The lower edges of two parallel side plates in a toy robot's leg need tying together, so that they can't spread or lean. Both plates are 2.5 mm thick, with their middles 13.55 mm either side of the leg's centre, and each has an edge slot 2 mm deep and 2.4 mm wide. Moving rods pass 21.3 mm from the centre on each side; between the plates, 12 mm is free inward from their edges. A child pushes the piece in by hand, without glue, and may grip the leg there. 20,000 are needed a year.

Edge slots facing a crosswise piece call for halving joints. The brace is laser-cut from 2.5 mm plywood, which the plates' 2.4 mm slots grip by 0.1 mm.

It has two slots of its own, 27.1 mm apart, also 2 mm deep and 2.4 mm wide, so each piece grips the other and the plates are held both in distance and upright. The mouths open to 3 mm over the first 0.5 mm, to lead the plates in.

The strip is 37 mm long. Its ends stand 3.7 mm outside the plates, which leaves wood beyond each slot, and stay 2.8 mm clear of the rods. At 8 mm deep it keeps 6 mm of wood under the slots. The two outer corners are rounded to 3 mm, where fingers touch them.

CAD program (build123d, mm):

```python
"""Brace."""

from build123d import *

PLY = 2.5
GRIP = 0.1  # slots are this much tighter than what they hold: twice what the sheet's thickness may stray
FLARE = 0.3  # a slot's mouth is wider by this much on each side
LEAD_IN = 0.5
SIDE_PLAY = 0.3
BRACE_L = 37
BRACE_W = 8
BRACE_R = 3
HALVING = 2  # depth of the slots in brace and plates
CASE_W = 19
FRONT_X = (CASE_W + PLY) / 2
REAR_X = FRONT_X + PLY + SIDE_PLAY
SIDES = (1, -1)  # left, right


def open_slot(depth):
    """A halving slot from its mouth at the origin toward +Y, with a lead-in."""
    x = (PLY - GRIP) / 2
    with BuildSketch() as slot:
        Polygon((x + FLARE, 0), (x, LEAD_IN), (x, depth), (-x, depth), (-x, LEAD_IN), (-x - FLARE, 0), align=None)
    return slot.sketch


with BuildPart() as brace:
    with BuildSketch():
        with Locations((0, 2 * HALVING)):
            Rectangle(BRACE_L, BRACE_W, align=(Align.CENTER, Align.MAX))
        fillet(vertices().group_by(Axis.Y)[0], BRACE_R)
        with Locations(*[Pos(side * REAR_X, 2 * HALVING) * Rot(0, 0, 180) for side in SIDES]):
            add(open_slot(HALVING), mode=Mode.SUBTRACT)
    extrude(amount=PLY / 2, both=True)

result = brace.part
```
